- Carries a fuse block and two contactors, so that they can be wired on the bench and dropped into a cart as one unit.
- Datum: middle of four M5 threads, which lie 60 mm either side of it, 80 mm ahead and 80 mm behind. They are in a steel roof 200 mm across and 206 mm along, whose own middle is 2 mm nearer the cart's side.
- Fuse block: 108 mm across over its feet, 44 mm along; M4 screws 47 mm either side, 63 mm ahead of the datum.
- Two contactors: 84 mm across over their feet, 46 mm along; M4 screws 35 mm either side, 1 mm ahead and 59 mm behind.
- All feet are 3.5 mm thick and held by M4 x 8 screws.
- The units weigh about 1 kg together. Vibration from the floor; dry.
- 200 a year.

Once the plate is in the cart nobody can reach under it, so the units must screw into the plate itself, without nuts. An M4 x 8 screw through a 3.5 mm foot reaches 4.5 mm further. I take 5 mm S235: the thread is fully used, and the screw's tip stays inside the plate, clear of the roof.

The outline is 140 x 188 mm with 6 mm corners. It holds all three units in a row and leaves the four 5.5 mm mounting holes at the corners, where a driver gets past the cases.

It is a flat laser-cut blank with six tapped holes. With 1 kg on it and the roof beneath, it needs no folds. Zinc plating leaves the threads usable, which thick paint would not.

The part in OpenSCAD (millimetres):

```openscad
// Power plate.

$fn = 96;

WAIST_Y = 500;  // this and the other lengths named _Y run from the cart's middle to the rear
WALL_T = 4;
PLATE_T = 5;
BULKHEAD_Y = 286;
FUSE_BLOCK = [44, 80, 36];
CONTACTOR = [46, 56, 60];
POWER_PLATE = [140, 188];
POWER_BOLTS = [60, 80];
FUSE_Y = 330;
MAIN_Y = 392;
CHARGE_Y = 452;
UNIT_EAR = 14;
INSIDE_Y = WAIST_Y - WALL_T;
BAY_Y = (INSIDE_Y + BULKHEAD_Y + WALL_T) / 2;
CLEAR_5 = 5.5;  // clearance hole
SIDES = [1, -1];  // left, right
ENDS = [-1, 1];  // front, rear
CORNER_R = 6;
UNIT_SCREW_D = 4;
eps = 0.01;

function corners(x, y) = [for (sx = SIDES, sy = ENDS) [sx * x, sy * y]];

POWER_SCREWS = corners(POWER_BOLTS[0], POWER_BOLTS[1]);

// The two screws of a boxed unit that stands at x, y, turned across the plate.
function ears(size, x, y) =
    let (reach = size[1] / 2 + UNIT_EAR / 2)
    [for (end = ENDS) [x + end * reach, y]];

POWER_UNIT_SCREWS = concat(
    ears(FUSE_BLOCK, 0, FUSE_Y - BAY_Y),
    ears(CONTACTOR, 0, MAIN_Y - BAY_Y),
    ears(CONTACTOR, 0, CHARGE_Y - BAY_Y)
);

module holes(d, spots) {
    for (spot = spots)
        translate([spot[0], spot[1], -eps])
            cylinder(d = d, h = PLATE_T + 2 * eps);
}

difference() {
    linear_extrude(PLATE_T)
        offset(r = CORNER_R)
            square([POWER_PLATE[0] - 2 * CORNER_R, POWER_PLATE[1] - 2 * CORNER_R], center = true);
    holes(CLEAR_5, POWER_SCREWS);
    holes(UNIT_SCREW_D, POWER_UNIT_SCREWS);
}
```
